Where two links of a collaborative robot meet, 23 screw heads and a dowel lie round the seam and must be hidden from dust and hands. They sit up to 0.1 mm below a round seat of 143 mm diameter and 11 mm width, sunk 2.5 mm into a housing 148 mm across. One side of the seat is a shoulder; on the other, the next link may turn past at a distance of 1 mm. The cover has to come off for service without tools that scratch paint, stand wiping with alcohol, and soften a bump against a person. 900 a year.

A plain rubber ring, stretched into the seat, needs no fastener and can be rolled off by hand. EPDM stands alcohol and ageing.

The bore is 140 mm on a 143 mm seat, a stretch of 2%, which holds the ring while the robot moves. It is 11 mm wide, the full seat, so no edge overhangs toward the turning link. The wall is 4.5 mm against a seat 2.5 deep: fitted, the ring stands about 2 mm proud of the housing, and rubber touches first when the link meets something flat.

The section is constant, so rings are cut from extruded tube. A mould would cost more and give nothing extra, as there is no lip or groove to form.

The model, in build123d:

```python
"""Large band. z = 0 is its edge toward the next link; the seat's shoulder is at z = -11."""

import math
from types import SimpleNamespace
from build123d import *

LEAD_IN = 0.5
BAND_SEAT = 2.5
BAND_STRETCH = 0.02  # a rubber band's bore is this much under its seat
CAN_FLANGE, WINDING_GAP, MOUNT, RING_WIDTH, READ_GAP, BOARD, STANDOFF = 3, 1, 5, 4, 1.5, 1.6, 5
WAVE_HEIGHT = 1.5
BEARING_LIP = 1
RETAINER = 1.5


def joint_size(**sizes):
    """A joint's sizes, and the stations along its axis that follow from them. z = 0 is the axis of the neck; the output looks to +z."""
    s = SimpleNamespace(**sizes)
    s.front_end = s.leg - WAVE_HEIGHT - s.front_bearing[2]
    s.gear_seat = s.leg - s.gear_out
    s.seat = s.gear_seat - CAN_FLANGE
    s.gear_end = s.gear_seat - s.gear_depth
    s.input_end = s.gear_end - s.input_length
    s.stack_top = s.gear_end - WINDING_GAP - s.winding
    s.stack_end = s.stack_top - s.stack
    s.can_floor = s.stack_end - s.winding - WINDING_GAP
    s.bearing_top = s.can_floor - BEARING_LIP
    s.bearing_end = s.bearing_top - s.bearing[2]
    s.can_end = s.bearing_end - RETAINER
    s.brake_end = s.can_end - s.brake_length
    s.mount_end = s.brake_end - MOUNT
    s.shaft_end = s.mount_end + READ_GAP
    s.ring_top = s.shaft_end + RING_WIDTH
    s.board_top = s.mount_end - BOARD - STANDOFF
    s.board_end = s.board_top - BOARD
    s.motor_ring = s.bearing[0] + 2
    s.hub_floor = s.leg + s.hub_disc
    s.tube_mouth = s.hub_floor + s.tube_nut[3] + LEAD_IN
    s.seal_bore = s.spigot - 0.8 * s.cord
    return s


MR60 = SimpleNamespace(socket=(8.5, 22, 12), plug=(8.5, 22, 10), reach=15, contacts=[(0, 6.5), (0, 0), (0, -6.5)], contact=3.5, hole=2.8)
LARGE_BOARD = SimpleNamespace(
    name="large", d=80, back=35, front=(44, 30), circle=72, screw=3, motor=30.5, connector=MR60, power=(36, 16), bus=(0, 21), brake=(37.5, -25),
    sink=21, sink_step=(23.5, 27.5), sink_circle=72, tongue=(54, 21), earth=(49.5, -14.5))
HEAVY_LINES = {"bus": 3, "minus": 3.2, "plus": 3.2, "earth": 2.2, "purge": 4}
LARGE = joint_size(  # J1 and J2
    name="Large", r=74, leg=90, neck=104, back_bend=105, side_bend=35, throat_bend=12, seam=11, band=11, band_thick=4.5,
    cover_screw=4, cover_screws=((-57, 34, 14), (44, 50, 40)), cover_lip=5,  # x, y and length of each pair; where the back pair's edge is blunted
    wall=4, seat_bore=120, seat_ring=16, mouth=140.6, seal=(142, 6),
    spigot=130, seam_play=0.06, socket_grade="JS7", spigot_length=16, spigot_bore=98, cord=2, o_ring=123, radial=(4, 16, 23), dowel=(5, 14), hub_disc=8,
    gear=32, gear_flange=(140, 11), gear_ring=18, gear_body=115, gear_depth=20, gear_out=25, gear_bore=38, output=104, input=55, input_length=5,
    flange_screws=(5, 25, 12, 130), hub_screws=(5, 16, 12, 72), rotor_screws=(4, 10, 4, 46),  # thread, length, count, circle
    stator=115, stack=25, winding=6.5, rim=2.8, air_gap_d=87, rotor_bore=72, slots=24, poles=28, lead=3.2, window=16,
    bearing=(60, 78, 10), front_bearing=(45, 55, 6), waves=6, input_seal=(63, 5), loop=((76, 42), (75, -30), 36),  # the twist loop's two corners and its top
    tube_bearing=(35, 55, 10), tube_bore=30, tube_flats=33, tube_collar=39, tube_nut=(7, 1.5, 52, 8), output_ring=46,  # the nut's KM number, pitch, diameter and width
    brake=96, brake_length=16, brake_screws=(3, 25, 3, 88), mount_bore=66, board=LARGE_BOARD, shaft_lines=HEAVY_LINES, neck_lines=HEAVY_LINES,
    rated=281, peak=433, tilt=580, speed=150, motor_torque=4.3, motor_amps=(19, 29), brake_torque=5)


def outline(points, plane=Plane.XZ):
    """A closed outline; on the XZ plane it is the half section (radius, z) of a round piece."""
    with BuildSketch(plane) as sketch:
        Polygon(*points, align=None)
    return sketch.sketch


def ring(bore, d, z0, z1, edge=0):
    """Half section of a plain ring; its edges are broken only where edge is given."""
    a, b, lo, hi = bore / 2, d / 2, min(z0, z1), max(z0, z1)
    if not edge:
        return [(a, lo), (b, lo), (b, hi), (a, hi)]
    return [(a, lo + edge), (a + edge, lo), (b - edge, lo), (b, lo + edge), (b, hi - edge), (b - edge, hi), (a + edge, hi), (a, hi - edge)]


def band_bore(s):
    return math.floor(4 * (s.r - BAND_SEAT) * (1 - BAND_STRETCH)) / 2  # in half millimetres


s = LARGE

with BuildPart() as band:
    revolve(outline(ring(band_bore(s), band_bore(s) + 2 * s.band_thick, -s.band, 0)), Axis.Z)

result = band.part
```
